We need a renewable fixed jaw for a pipe wrench. All sizes are from the centre of its retaining pin, with x pointing away from the pipe and y toward the wrench's shank.

The aluminium body offers a flat seat at x = -7.5. A slot 10 mm wide is sunk into it to x = 9. The slot's floor turns through R25 into a 45° ramp, which meets the seat at y = 24; the slot is open at its other end. The pin is 6 mm in diameter and crosses the slot. It is not meant to carry working load. The opposite jaw's toothed face is 30 mm wide, spans y = -18 to 26 and closes toward the plane x = -18.5.

At worst the pipe presses with 20 kN toward the seat and drags with 13.5 kN toward the shank. On the return stroke it must slip. A fitter changes the part with a hammer and punch. Quantity: 6,000 a year, plus spares.

The pin must stay out of the load path, so the tang has a 6.4 mm hole round the 6 mm pin and its own 45° ramp lies on the slot's. The 13.5 kN of drag goes into that ramp, which also tries to lift the jaw with 13.5 kN. The pipe's 20 kN is larger and keeps the shoulders on the seat. The tang is 9.7 mm thick and stops 0.3 mm short of the slot's floor, so it can bottom nowhere else.

I drop forge the jaw in 42CrMo4, quench and temper it, then mill the tang, shoulders and teeth. The block is 11 mm from seat to tooth tips.

Eleven teeth at 4 mm pitch match the width and reach of the other jaw. They lean toward the mouth, so they catch when the pipe drags toward the shank and let it slip the other way. The teeth alone are induction hardened; the body stays tough.

CAD program (FreeCAD, mm):

```python
"""Heel jaw."""

import math
import FreeCAD as App
import Part
from FreeCAD import Vector

FORGE_DRAFT = 7
STOCK = 1
TEETH, TOOTH_PITCH, TOOTH_LEAN, TOOTH_ROOT, TOOTH_RUNOUT = 12, 4, 30, 0.5, 9.5
JAW_Z = 15
SEAT_X, HEEL_FACE_X, HEEL_OUT, HEEL_IN = -7.5, -18.5, -16, 29.5
SLOT_X, SLOT_R, SLOT_Z = 9, 25, 5
RAMP_Y = 24  # where the slot's 45 degree ramp, which takes the jaw's thrust off the pin, meets the seat
TANG_X, TANG_END, TANG_Z = SLOT_X - 0.3, RAMP_Y - 2, SLOT_Z - 0.15
TANG_HOLE = 6.4
EDGE_R = 3.5


def tan(angle):
    return math.tan(math.radians(angle))


def outline(rows):
    """A closed wire through rows of x, y and corner radius."""
    corners = []
    for k, (x, y, radius) in enumerate(rows):
        corner = Vector(x, y, 0)
        before, after = rows[k - 1], rows[(k + 1) % len(rows)]
        back = (Vector(before[0], before[1], 0) - corner).normalize()
        ahead = (Vector(after[0], after[1], 0) - corner).normalize()
        half = back.getAngle(ahead) / 2
        start = corner + back * (radius / math.tan(half))
        middle = corner + (back + ahead).normalize() * (radius / math.sin(half) - radius)
        end = corner + ahead * (radius / math.tan(half))
        corners.append((start, middle, end, radius))
    edges = []
    for k, (start, middle, end, radius) in enumerate(corners):
        if radius:
            edges.append(Part.Arc(start, middle, end).toShape())
        edges.append(Part.LineSegment(end, corners[(k + 1) % len(corners)][0]).toShape())
    return Part.Wire(edges)


def slab(wire, z):
    """The area inside a wire, from -z to z."""
    return Part.Face(wire).extrude(Vector(0, 0, 2 * z)).translated(Vector(0, 0, -z))


def boss(rows, height, edge):
    """A drafted body that narrows from its outline at z = 0 to its top, where its edge is rounded."""
    bottom = outline(rows(0))
    top = outline(rows(height * tan(FORGE_DRAFT))).translated(Vector(0, 0, height))
    body = Part.makeLoft([bottom, top], True, True)
    top_face = max(body.Faces, key=lambda face: face.CenterOfMass.z)
    return body.makeFillet(edge, top_face.Edges)


def tooth_roots():
    """From the first tip; the teeth point to +x and their steep flanks look to +y."""
    depth = TOOTH_PITCH * math.cos(math.radians(TOOTH_LEAN))
    x, y = -depth * math.sin(math.radians(TOOTH_LEAN)), -depth * math.cos(math.radians(TOOTH_LEAN))
    return [(x, y - k * TOOTH_PITCH) for k in range(TEETH - 1)]


def tooth_gaps():
    roots = tooth_roots()
    run_x = TOOTH_RUNOUT * math.sin(math.radians(TOOTH_LEAN))
    run_y = TOOTH_RUNOUT * math.cos(math.radians(TOOTH_LEAN))
    first = (roots[0][0] + run_x, roots[0][1] + run_y)
    last = (-run_x, (1 - TEETH) * TOOTH_PITCH - run_y)
    saw = [row for k, (x, y) in enumerate(roots, 1) for row in ((x, y, TOOTH_ROOT), (0, -k * TOOTH_PITCH, 0))]
    return outline([(*first, 0), *saw, (*last, 0), (first[0], last[1], 0)])


def heel_forging():
    stock, edge = (STOCK + z * tan(FORGE_DRAFT) for z in (JAW_Z, TANG_Z))
    face, back, end = HEEL_FACE_X - stock, SEAT_X + stock, HEEL_OUT + 0.5
    root, floor, ramp = SEAT_X - 1, TANG_X + edge, SEAT_X + RAMP_Y + edge * math.sqrt(2)

    def block(inset):
        x0, x1, y0, y1 = face + inset, back - inset, HEEL_OUT + inset, HEEL_IN - inset
        radius = EDGE_R - inset
        return [(x0, y0, radius), (x1, y0, radius), (x1, y1, radius), (x0, y1, radius)]

    def tang(inset):
        x0, x1, y0 = root + inset, floor - inset, end + inset
        slope = ramp - inset * math.sqrt(2)
        return [(x0, y0, 0), (x1, y0, EDGE_R - inset), (x1, slope - x1, SLOT_R - inset), (x0, slope - x0, 0)]

    half = boss(block, JAW_Z, edge=1).fuse(boss(tang, TANG_Z + STOCK, edge=1)).removeSplitter()

    # the edges where the tang meets the block, above the parting
    seam = App.BoundBox(SEAT_X, HEEL_OUT, 1, back, HEEL_IN, TANG_Z + STOCK + 0.1)
    half = half.makeFillet(2, [e for e in half.Edges if seam.isInside(e.CenterOfMass)])
    return half.fuse(half.mirror(Vector(0, 0, 0), Vector(0, 0, 1))).removeSplitter()


# milled tang: a floor that turns up into the ramp
tang = slab(
    outline(
        [
            (SEAT_X, 2 * HEEL_OUT, 0),
            (TANG_X, 2 * HEEL_OUT, 0),
            (TANG_X, RAMP_Y + SEAT_X - TANG_X, SLOT_R),
            (SEAT_X + RAMP_Y - TANG_END, TANG_END, 0),
            (SEAT_X, TANG_END, 0),
        ]
    ),
    TANG_Z,
)

# the block, whose milled shoulders lie on the seat
block = Part.makeBox(
    HEEL_IN, 3 * HEEL_IN, 3 * JAW_Z, Vector(SEAT_X - HEEL_IN, -1.5 * HEEL_IN, -1.5 * JAW_Z)
)

teeth = (
    slab(tooth_gaps(), JAW_Z + 1)
    .rotated(Vector(0, 0, 0), Vector(0, 0, 1), 180)
    .translated(Vector(HEEL_FACE_X, -18, 0))
)
pin_hole = Part.makeCylinder(TANG_HOLE / 2, 2 * JAW_Z, Vector(0, 0, -JAW_Z))

result = tang.fuse(block).common(heel_forging()).cut(teeth).cut(pin_hole).removeSplitter()
Part.show(result)
```
